Between the motor stage and the middle stage of a 20:1 wheel gearhead runs this countershaft, at 900 rpm with 7 N m at peak, both ways, in grease. Along its axis, with zero at the housing's inner floor, it has a 10 × 22 × 6 mm ball bearing from −6 to 0, a 12 × 28 × 8 mm one from 30 to 38, and behind that a gear hub 13.4 mm long with a 12 mm bore and a 4 × 4 × 12 mm key, which has to be fitted last and held endwise; the motor's face begins at 55. That gear's 40 helical teeth, of module 0.8 at 20°, lie from 42 to 50 and at peak take 411 N tangentially, 159 N radially and 150 N endwise, at a radius of 17 mm. It drives a straight 42-tooth gear of module 1 and −0.3 profile shift at 3:1, which lies from 18 to 29 at a centre distance of 28 mm. 300 are made a year.

For 3:1 against 42 teeth the shaft needs 14, cut in one piece with it. A shift of +0.3 matches the gear and keeps so small a pinion free of undercut. The teeth are 12.5 mm long and overlap the gear at both ends.

The root diameter is 12.1 mm, just above the 12 mm shaft on either side, so the hob can run out both ways. The tooth ends also serve as the shoulder for the larger bearing. The smaller one rests on the step from 10 to 12 mm.

Behind the second bearing the shaft is 11.98 mm, so the gear slides on over its key and is bonded. A circlip groove at 51.5 mm secures it. The shaft ends at 54 mm, 1 mm short of the motor.

The keyway is the weak section. Counted as a 9.5 mm round, it sees 42 MPa of shear at 7 N m. The gear's tooth load, 7.3 mm behind the keyway's inner end, bends it there with up to 4.8 N m, which adds 57 MPa. Together that is 92 MPa by von Mises, far below the steel's yield of about 600 MPa. The steel is 16MnCr5, case-hardened for the teeth, with the seats ground afterwards.

The part in build123d (millimetres):

```python
"""First shaft. z = 0 is its front end, 6 mm before the housing's inner floor; the y values below put that floor at 39."""

import math
from build123d import *

EDGE = 0.3  # broken edge of small steel pieces
SLIP = 0.02  # play of a keyed hub on its shaft
J5 = 0.002
KEY_DEPTH = {4: (2.5, 1.8), 5: (3, 2.3), 6: (3.5, 2.8)}  # DIN 6885: in the shaft, in the hub
B6001 = (12, 28, 8)
B6900 = (10, 22, 6)
CARRIER_W = 54
CASE_Y = CARRIER_W / 2
FLOOR = 12
PLATE_SEAT = 42
FLOOR_Y = CASE_Y + FLOOR
PLATE_Y = CASE_Y + PLATE_SEAT
PRESSURE_ANGLE, BACKLASH = 20, 0.05
FIRST_PINION = dict(module=1, teeth=14, shift=0.3, helix=0, y=56.5, width=12.5)
FIRST_BORE = 12
FIRST_KEY = (4, 12)
CLIP_GROOVE_D = 11.5
CLIP_GROOVE_W = 1.1
CLIP_Y = 90.5
CLIP_END = 1.4
FIRST_HUB_L = 13.4


def polar(radius, angle, about=(0, 0)):
    return (about[0] + radius * math.cos(math.radians(angle)), about[1] + radius * math.sin(math.radians(angle)))


def pitch_d(gear):
    return gear["module"] * gear["teeth"] / math.cos(math.radians(gear["helix"]))


def tip_d(gear):
    return pitch_d(gear) + 2 * gear["module"] * (1 + gear["shift"])


def end_y(gear):
    return gear["y"] + gear["width"]


def twist(gear, length):
    """Degrees that a helical tooth winds on over a length."""
    return math.degrees(2 * length * math.tan(math.radians(gear["helix"])) / pitch_d(gear))


FIRST_HUB_Y = PLATE_Y + B6001[2]
FIRST_SHAFT = (FLOOR_Y - B6900[2], [
    (B6900[0] + J5, FLOOR_Y), (12, FIRST_PINION["y"]), (tip_d(FIRST_PINION), end_y(FIRST_PINION)), (B6001[0] + J5, FIRST_HUB_Y),
    (FIRST_BORE - SLIP, CLIP_Y + CLIP_GROOVE_W + CLIP_END)])
FIRST_KEY_Y = FIRST_HUB_Y + FIRST_HUB_L / 2


def shaft_steps(shaft):
    """A shaft's steps, measured from its own front end."""
    return [(d, y - shaft[0], *cone) for d, y, *cone in shaft[1]]


def stepped(steps, edge=EDGE):
    """The (r, z) outline of a row of diameters from z = 0 on, with each outside corner chamfered."""
    points, start = [], 0
    sizes = [0, *(step[0] for step in steps), 0]
    for (d, end, *cone), before, after in zip(steps, sizes, sizes[2:]):
        r = d / 2
        if cone:
            points += [(cone[0] / 2, start)] * (cone[0] > before) + [(r, start + cone[1])]
        else:
            points += [(r - edge, start), (r, start + edge)] if d - before > 2 * edge else [(r, start)]
        points += [(r, end - edge), (r - edge, end)] if d - after > 2 * edge else [(r, end)]
        start = end
    return points


def half_section(steps, bore=0, edge=EDGE):
    """The sketch from which a stepped piece is revolved; a bore has a lead-in at each end."""
    length, r = steps[-1][1], bore / 2
    inside = [(r + edge, length), (r, length - edge), (r, edge), (r + edge, 0)] if bore else [(0, length), (0, 0)]
    with BuildSketch(Plane.XZ) as section:
        Polygon(*stepped(steps, edge), *inside, align=None)
    return section.sketch


def key_floor(key, d):
    return d / 2 - KEY_DEPTH[key[0]][0]


def key_seat(key, d, z):
    """The sketch of a closed keyway on a shaft's +X side."""
    with BuildSketch(Plane.YZ.offset(key_floor(key, d))) as seat:
        with Locations((0, z)):
            SlotOverall(key[1], key[0], rotation=90)
    return seat.sketch


def tooth_gaps(gear, z=0):
    """The gaps between a gear's involute teeth, as solids from z over its face width; a tooth stands on +X."""
    module, count = gear["module"], gear["teeth"]
    pitch, normal = pitch_d(gear) / 2, math.radians(PRESSURE_ANGLE)
    across = math.atan(math.tan(normal) / math.cos(math.radians(gear["helix"])))
    base, root, over = pitch * math.cos(across), pitch - module * (1.25 - gear["shift"]), tip_d(gear) / 2 + 0.1

    def half_gap(r):
        angle = math.acos(min(base / r, 1))
        tooth = (math.pi / 2 + 2 * gear["shift"] * math.tan(normal)) / count - BACKLASH / (2 * pitch)
        return math.degrees(math.pi / count - tooth - (math.tan(across) - across) + (math.tan(angle) - angle))

    start = max(base, root + 0.3 * module)
    flank = [polar(r, half_gap(r)) for r in (start + (over - start) * (k / 4) ** 1.5 for k in range(5))]
    other = [(x, -y) for x, y in flank]
    foot = polar(root, 0.6 * half_gap(start))
    with BuildSketch(Plane.XY.offset(z)) as gap:
        with BuildLine():
            Spline(*flank)
            Spline(*other)
            Polyline(flank[0], foot, (foot[0], -foot[1]), other[0])
            Polyline(flank[-1], (over + 1, 0), other[-1])
        make_face()
    face, along = gap.sketch.face(), (0, 0, gear["width"])
    if gear["helix"]:
        cut = Solid.extrude_linear_with_rotation(face, (0, 0, z), along, twist(gear, gear["width"]))
    else:
        cut = Solid.extrude(face, along)
    return [cut.rotate(Axis.Z, (k + 0.5) * 360 / count) for k in range(count)]


front = FIRST_SHAFT[0]
section, gaps = half_section(shaft_steps(FIRST_SHAFT)), tooth_gaps(FIRST_PINION, FIRST_PINION["y"] - front)
seat = key_seat(FIRST_KEY, FIRST_BORE, FIRST_KEY_Y - front)
with BuildPart() as shaft:
    revolve(section, Axis.Z)
    with BuildSketch(Plane.XY.offset(CLIP_Y - front)):
        Circle(FIRST_BORE)
        Circle(CLIP_GROOVE_D / 2, mode=Mode.SUBTRACT)
    extrude(amount=CLIP_GROOVE_W, mode=Mode.SUBTRACT)
    extrude(seat, amount=FIRST_KEY[0], mode=Mode.SUBTRACT)
    add(gaps, mode=Mode.SUBTRACT)

result = shaft.part
```
